A coil is wound directly on each steel tooth of a small motor. At both ends of the tooth, something must keep the wire off the steel edges and hold the coil in place.
- Tooth: 4.6 mm wide from 17.6 to 24.2 mm from the motor's axis, with a 7 mm wide shoe inside and a yoke outside. The shoe ends at the 33 mm bore in which the rotor turns.
- The end face has a 1.5 mm hole at 25.3 mm from the axis.
- Slot films lap the part's sides by 1 mm.
- Coil: 0.43 mm wire, built up 2.8 mm, thinning to 1.7 mm at the shoe.
- At one end, two 0.8 mm round pins, 3.4 mm either side of the centre line and 25.4 mm from the axis, take the wire's ends.
- At that end a circuit board lies 4.6 mm above the steel; a sleeve of 55.9 mm bore surrounds the teeth.
- Flame-retardant, 110 °C, 2.4 million a year.

Heat, flame rating and a firm grip on the pins lead to PBT-GF30 V0, injection-moulded with its parting at the flat face on the steel.

A saddle 1.5 mm high bridges the tooth. Its sides are straight for 1 mm, where the films lap, and then round off at 0.5 mm so the wire doesn't turn over a sharp edge.

The coil tops out at 1.5 + 2.8 = 4.3 mm, so the outer cheek is 4.6 mm high and also meets the board. At the shoe the coil reaches only 3.2 mm, and a 3.6 mm cheek is enough.

The outer cheek is 11.4 × 2.4 mm, and its corners stay inside the sleeve. Two notches, 1.9 mm wide, let the leads out to the pins, which press into 0.79 mm blind holes. A 1.35 mm peg, 2 mm long, locates the part on the steel. One part serves both ends.

CAD program (build123d, mm):

```python
"""Insulator."""

import math
from build123d import *

def tan(degrees):
    return math.tan(math.radians(degrees))


TEETH = 12
HALF_PITCH = 180 / TEETH
CORE_D, BORE_D, YOKE_Y, TOOTH_W, SHOE_W, SHOE_Y, NECK_Y = 56, 33, 24.2, 4.6, 7, 16.9, 17.6
PEG_Y = 25.3
PEG_D = 1.5
PEG_L = 2
PEG_PLAY = 0.15
LINER_T = 0.25
LINER_R = 0.25
LINER_LAP = 1
SADDLE_R, CHEEK_H, INNER_CHEEK_H, CHEEK_T, CHEEK_W, CHEEK_DRAFT = 0.5, 4.6, 3.6, 2.4, 11.4, 0.5
SADDLE_H = LINER_LAP + SADDLE_R
PIN_D = 0.8
PIN_X = 3.4
PIN_SEAT = 0.8
NOTCH_W = 1.9
NOTCH_FLOOR = 2.7
PIN_Y, PIN_PRESS = YOKE_Y + CHEEK_T / 2, 0.01
ON_FLOOR = Align.CENTER, Align.CENTER, Align.MIN
HANGING = Align.CENTER, Align.CENTER, Align.MAX


def facing_up(x, y, z):
    """A plane that faces outward from the motor's axis, with its x across the tooth and its y down toward the steel."""
    return Plane((x, y, z), x_dir=(1, 0, 0), z_dir=(0, 1, 0))


def tooth_outline():
    """Yoke, tooth and shoe of one segment."""
    foot, edge = BORE_D / 2 - 1, CORE_D / 2 + 1
    with BuildSketch() as outline:
        with BuildLine():
            Polyline((0, foot), (SHOE_W / 2, foot), (SHOE_W / 2, SHOE_Y), (TOOTH_W / 2, NECK_Y), (TOOTH_W / 2, YOKE_Y),
                     (YOKE_Y * tan(HALF_PITCH), YOKE_Y), (edge * tan(HALF_PITCH), edge), (0, edge))
            mirror(about=Plane.YZ)
        make_face()
        Circle(CORE_D / 2, mode=Mode.INTERSECT)
        Circle(BORE_D / 2, mode=Mode.SUBTRACT)
        fillet([v for v in outline.vertices() if math.isclose(abs(v.X), TOOTH_W / 2)], LINER_R + LINER_T)
    return outline.sketch


def cheeks():
    """The insulator's inner and outer coil supports, each with its height. They are flush with shoe and yoke, for the liner to lap."""
    with BuildSketch() as inner:
        add(tooth_outline())
        Rectangle(CORE_D, 2 * NECK_Y, mode=Mode.INTERSECT)
    with BuildSketch() as outer:
        with Locations((0, PIN_Y)):
            Rectangle(CHEEK_W, CHEEK_T)
    return (inner.sketch, INNER_CHEEK_H), (outer.sketch, CHEEK_H)


with BuildPart() as insulator:
    for outline, height in cheeks():
        extrude(outline, amount=height, taper=CHEEK_DRAFT)
    with BuildSketch(facing_up(0, NECK_Y - SADDLE_R, 0)) as saddle:
        Rectangle(TOOTH_W, SADDLE_H, align=(Align.CENTER, Align.MAX))
        fillet(saddle.vertices().group_by(Axis.Y)[0], SADDLE_R)
    extrude(amount=YOKE_Y - NECK_Y + 2 * SADDLE_R)
    with Locations((0, PEG_Y)):
        Cylinder((PEG_D - PEG_PLAY) / 2, PEG_L, align=HANGING)
    with Locations((PIN_X, PIN_Y, NOTCH_FLOOR), (-PIN_X, PIN_Y, NOTCH_FLOOR)):
        Box(NOTCH_W, 2 * CHEEK_T, CHEEK_H, align=ON_FLOOR, mode=Mode.SUBTRACT)
        Cylinder((PIN_D - PIN_PRESS) / 2, NOTCH_FLOOR - PIN_SEAT, align=HANGING, mode=Mode.SUBTRACT)

result = insulator.part
```
